Carrier for an 800 A transfer switch of about 60 kg (estimate), in an indoor cabinet; 600 a year. x across from the middle of pole B, the second from the left, y up from the switch's middle, z from the building wall.

- Cabinet studs M8: x −205, y 90, ±412; x 243, y 90, ±395. Seats at z 18.5. They also earth the base.
- Contact blocks: M6 at x −154 and 249, y ±235, ±350, on z 20. Their posts reach x 257.5.
- Covers: on z 197, M5 at x −234 and 247, y ±142, ±192, ±422.
- Terminal strips, 18 wide: on z 197, M4 at x −259, y ±228.5, ±317.5.
- Deck: switch brackets, M5 at x −195.5, y ±231, ±261; fuses, M4 at x −207, y ±292, ±368.
- Left side: capacitor, M6 at y ±20, z 172; 13.9 mm shafts enter at y ±205, z 110.
- Right side: earth strap, M6 at y ±8, z 157; key access to M16 screws at y 429, z 116 to 158.
- Lifting: M10, both sides, y ±350, z 172.
- Live at 480 V, at x −95, 0, 95 and 190: load bars from z 45.5. Their bolts reach down to z 43.5 at y ±35, to z 38.2 at y ±197 and −300, and to z 32.5 in the load lugs at y −391.5 and −410.5.
- Wiring: earth stud M5 on the deck at x −235, y −392. Cable ties in 6 mm holes: deck, x −160 and ±47.5, y ±393; left side, y −380 and ±130, z 42, 134 and 146.

The parts to be carried lie on two levels, z 20 and z 197, and on both sides between them. One channel with inturned rails provides all these faces from a single sheet of 1.5 mm DC01: laser cut, then folded four times. It is 533 mm wide and 864 mm long.

The left rail is 46 mm wide because it carries the terminal strips beside the covers. The right one only takes cover screws, so 24 mm will do. The right wall's inner face is at x 259.5, 2 mm beyond the blocks' posts.

Three windows in the deck, two of 350 × 174 mm and one of 400 × 340 mm, save 257,800 mm² × 1.5 mm × 7.85 g/cm³ = 3.0 kg. They also keep the deck away from the live bolts at y ±35 and −300. Elsewhere the deck lies close under live metal: 18.2 mm below the bolts at y ±197, and 12.5 mm below those of the load lugs. Both gaps fall short of the 25.4 mm (1 in) of air to earthed metal that is usual in 480 V switchgear. The deck must therefore be lined with insulating sheet there, edges included, and the lining checked against the spacing rules for 480 V before the base is made.

A notch 17 mm deep and 70 mm high at the right wall's upper end opens the way to the M16 screws. The left wall has 17 mm holes, through which the 13.9 mm shafts pass freely.

The base is zinc plated, not painted, so its studs and the strap make earth contact.

The model, in CadQuery:

```python
"""Switch base."""

import cadquery as cq


def spaced(count, pitch):
    return [(k - (count - 1) / 2) * pitch for k in range(count)]


HEIGHT = 1727
SHEET = 1.5  # 16 gauge, bent at a radius of one thickness
FOOT_H = 5
FLOOR = FOOT_H + SHEET
FUSE_PITCH = 76
POLE_PITCH = 95
BLOCK_X = POLE_PITCH / 2
WALLS = [POLE_PITCH * k for k in range(-2, 3)]
SPACER_H = 12
BASE_Z = FLOOR + SPACER_H
BASE_LEFT, BASE_RIGHT, BASE_LONG, RAIL_Z, LEFT_RAIL, RIGHT_RAIL = -272, 261, 864, 197, 46, 24
BASE_STUDS = [(x, y) for x, end in ((-205, 412), (243, 395)) for y in (-end, 90, end)]
WALL_TIE_Y, WALL_TIE_Z, BASE_EARTH = (-380, -130, 130), (42, 140), (-235, -392)
DECK_TIE_X, DECK_TIE_Y = (-160, *spaced(2, POLE_PITCH)), 393
TAP_FUSES = (-207, 330)
RAIL_HOLE = (-260, -420)
LIFTING_HOLES = [(s * 350, 172, 11) for s in (1, -1)]  # y, z, d in both walls, for M10 eye bolts
WRENCH_NOTCH = (137, 17, 70)  # z, depth and height, in the right wall before the normal neutral's lug screws
COVER_BOLT_X, END_COVER_BOLT_Y, MID_COVER_BOLT_Y = (-234, 247), (192, 422), 142
STRIP_X = -259
STRIP_Y = 273
STRIP_BOLTS = 89
BLOCK_TOP = 81
WALL_T = 9
BLOCK_HALF = WALLS[-1] + WALL_T / 2
POST_OUT = 7
BLOCK_POSTS = [(s * (BLOCK_HALF + POST_OUT), y) for s in (-1, 1) for y in (235, 350)]
BAR_T = 10
TERMINAL_TOP = BLOCK_TOP + BAR_T
TIP_T = 3
BLADE_H = 26
SHAFT = (205, TERMINAL_TOP + 2 * TIP_T + BLADE_H / 2)
SHAFT_HOLE = 14
STRAP_W = 32
STRAP_Z = 157
STRAP_Y = spaced(2, STRAP_W / 2)
STRAP_WALL_NUTS = [(y, STRAP_Z) for y in STRAP_Y]
AUX_X = -169
AUX_SIZE = (17, 49, 24)
AUX_Y = 246
AUX_FACE = AUX_X - AUX_SIZE[0] / 2
AUX_FEET = [(AUX_FACE - 18, s * 15) for s in (-1, 1)]
SHELF_BOLTS = [(-20, 172), (20, 172)]


def circles(workplane, centres):
    """Circles, each of the diameter that follows its centre."""
    for x, y, d in centres:
        workplane = workplane.moveTo(x, y).circle(d / 2)
    return workplane


def level(z):
    return cq.Workplane("XY", origin=(0, 0, z))


def wall(x):
    return cq.Workplane("YZ", origin=(x, 0, 0))


COVER_BOLTS = [(x, s * y) for x in COVER_BOLT_X for s in (1, -1) for y in (MID_COVER_BOLT_Y, *END_COVER_BOLT_Y)]
STRIP_SCREWS = [(STRIP_X, s * STRIP_Y + e * STRIP_BOLTS / 2) for s in (1, -1) for e in (1, -1)]
BLOCK_BOLTS = [(BLOCK_X + x, s * y) for x, y in BLOCK_POSTS for s in (1, -1)]
AUX_STUDS = [(x, s * AUX_Y + y) for s in (1, -1) for x, y in AUX_FEET]
FUSE_STUDS = [(TAP_FUSES[0], s * TAP_FUSES[1] + y) for s in (1, -1) for y in spaced(2, FUSE_PITCH)]
DECK_TIES = [(x, s * DECK_TIE_Y) for s in (1, -1) for x in DECK_TIE_X]

# a bent tube, open at both ends, then parted between the rails
base = (
    cq.Workplane("XY", origin=(BASE_LEFT, -BASE_LONG / 2, BASE_Z))
    .box(BASE_RIGHT - BASE_LEFT, BASE_LONG, RAIL_Z - BASE_Z, centered=False)
    .edges("|Y").fillet(2 * SHEET)
    .faces("<Y or >Y").shell(-SHEET)
)
gap_left, gap_right = BASE_LEFT + LEFT_RAIL, BASE_RIGHT - RIGHT_RAIL
base = base.cut(
    level(RAIL_Z).center((gap_left + gap_right) / 2, 0)
    .rect(gap_right - gap_left, BASE_LONG + 2).extrude(-2 * SHEET)
)

deck_holes = [(*p, 10) for p in BASE_STUDS] + [(*p, 8.7) for p in BLOCK_BOLTS] + [(*p, 5) for p in AUX_STUDS + [BASE_EARTH]]
deck_holes += [(*p, 4) for p in FUSE_STUDS] + [(*p, 6) for p in DECK_TIES]
base = base.cut(circles(level(BASE_Z), deck_holes).extrude(SHEET))

# windows save weight, and keep the deck away from the live bolts at y 35, -35 and -300
for centre, width, height in [((BLOCK_X, 293), 350, 174), ((BLOCK_X, -293), 350, 174), ((22, 0), 400, 340)]:
    base = base.cut(level(BASE_Z).center(*centre).rect(width, height).extrude(SHEET).edges("|Z").fillet(12))

rail_holes = [(*p, 6.4) for p in COVER_BOLTS] + [(*p, 5.4) for p in STRIP_SCREWS + [RAIL_HOLE]]
base = base.cut(circles(level(RAIL_Z), rail_holes).extrude(-SHEET))

wall_holes = [(*p, 6.6) for p in SHELF_BOLTS] + [(s * SHAFT[0], SHAFT[1], SHAFT_HOLE + 3) for s in (1, -1)]  # the shafts pass here
wall_holes += [(y, WALL_TIE_Z[1] + e * 6, 6) for y in WALL_TIE_Y for e in (1, -1)]  # for cable ties
wall_holes += [(y, WALL_TIE_Z[0], 6) for y in WALL_TIE_Y]  # for tie mounts
base = base.cut(circles(wall(BASE_LEFT), wall_holes).extrude(SHEET))
base = base.cut(wall(BASE_RIGHT).pushPoints(STRAP_WALL_NUTS).circle(8.7 / 2).extrude(-SHEET))
base = base.cut(circles(wall(0), LIFTING_HOLES).extrude(HEIGHT, both=True))

z, deep, high = WRENCH_NOTCH
base = base.cut(
    wall(BASE_RIGHT).center(BASE_LONG / 2, z).rect(2 * deep, high).extrude(-SHEET).edges("|X").fillet(12)
)

result = base
```
